- Pedestal under a six-axis palletizing arm, 120 a year.
- Below: a flat 20 mm steel plate, whose top is the datum. Above: a cap plate whose underside is 283 mm higher.
- The arm's round adapter, 304 mm across, sits over the cap; stay inside its outline.
- The cap's bolts come through on a 130 mm square and need free space below.
- Peak loads from the arm: 2450 N m bending and 2450 N m twist.
- The arm reaches 1.9 m, and bending here may move its end by 0.2 mm at most.
- Two thin cover sheets are screwed to opposite sides with M5, at 141 and 265 mm above the datum.

Strength is no issue here; tilt is. In 200 x 200 x 10 mm tube the bending stress stays below 6 MPa. Over 283 mm the top turns by 0.00008 rad, which is about 0.15 mm at 1.9 m. A 150 x 150 x 8 tube would give over 0.4 mm and miss the limit.

A closed square section also takes the twist well: 2450 N m / (2 x 190² x 10 mm³) is 3.4 MPa. Its flat sides suit the covers, and its rounded corners stay inside the 304 mm circle. The 180 mm bore leaves the cap's bolts free.

The piece is S235 hollow section, sawn square. Four M5 holes are drilled in a jig, two in each of two opposite walls. The 10 mm wall holds the threads, so no nuts are needed inside.

The model, in FreeCAD:

```python
"""Column."""

import FreeCAD as App
import Part
from FreeCAD import Vector

DECK = 800  # top of the base above the floor: so low that the arm reaches the far corners of a bottom layer
MOUNT = DECK + 230  # the arm's mounting face
RAIL_TOP = DECK - 120
COLUMN = (200, 200, 10)
BRIDGE_T = 20
ADAPTER_T = 24
COLUMN_CAP_T = 23


def both(size):
    """The two places, size apart, either side of the middle."""
    return -size / 2, size / 2


def pierce(shape, d, axis, *points, reach=12):
    """Cuts holes through the wall that lies at each point."""
    return shape.cut([Part.makeCylinder(d / 2, reach, Vector(*p) - axis * (reach / 2), axis) for p in points])


def rounded_box(w, h, length, radius):
    """A box upright on the origin, its four long edges rounded."""
    box = Part.makeBox(w, h, length, Vector(-w / 2, -h / 2, 0))
    upright = [e for e in box.Edges if e.BoundBox.XLength < 0.01 and e.BoundBox.YLength < 0.01]
    return box.makeFillet(radius, upright)


def box_tube(section, length):
    """A hollow section along z."""
    w, h, wall = section
    outside = rounded_box(w, h, length, 2 * wall)
    inside = rounded_box(w - 2 * wall, h - 2 * wall, length + 2, wall)
    return outside.cut(inside.translated(Vector(0, 0, -1)))


COLUMN_Z, COLUMN_TOP = RAIL_TOP + BRIDGE_T, MOUNT - ADAPTER_T - COLUMN_CAP_T
SLEEVE_Z, SLEEVE_HIGH = DECK + 1, MOUNT - ADAPTER_T - DECK - 2
SLEEVE_SCREWS = (40, SLEEVE_HIGH - 40)

column = box_tube(COLUMN, COLUMN_TOP - COLUMN_Z)
column = pierce(column, 5, Vector(1, 0, 0), *[(x, 0, SLEEVE_Z - COLUMN_Z + z) for x in both(COLUMN[0] - COLUMN[2]) for z in SLEEVE_SCREWS])

result = column
Part.show(result)
```
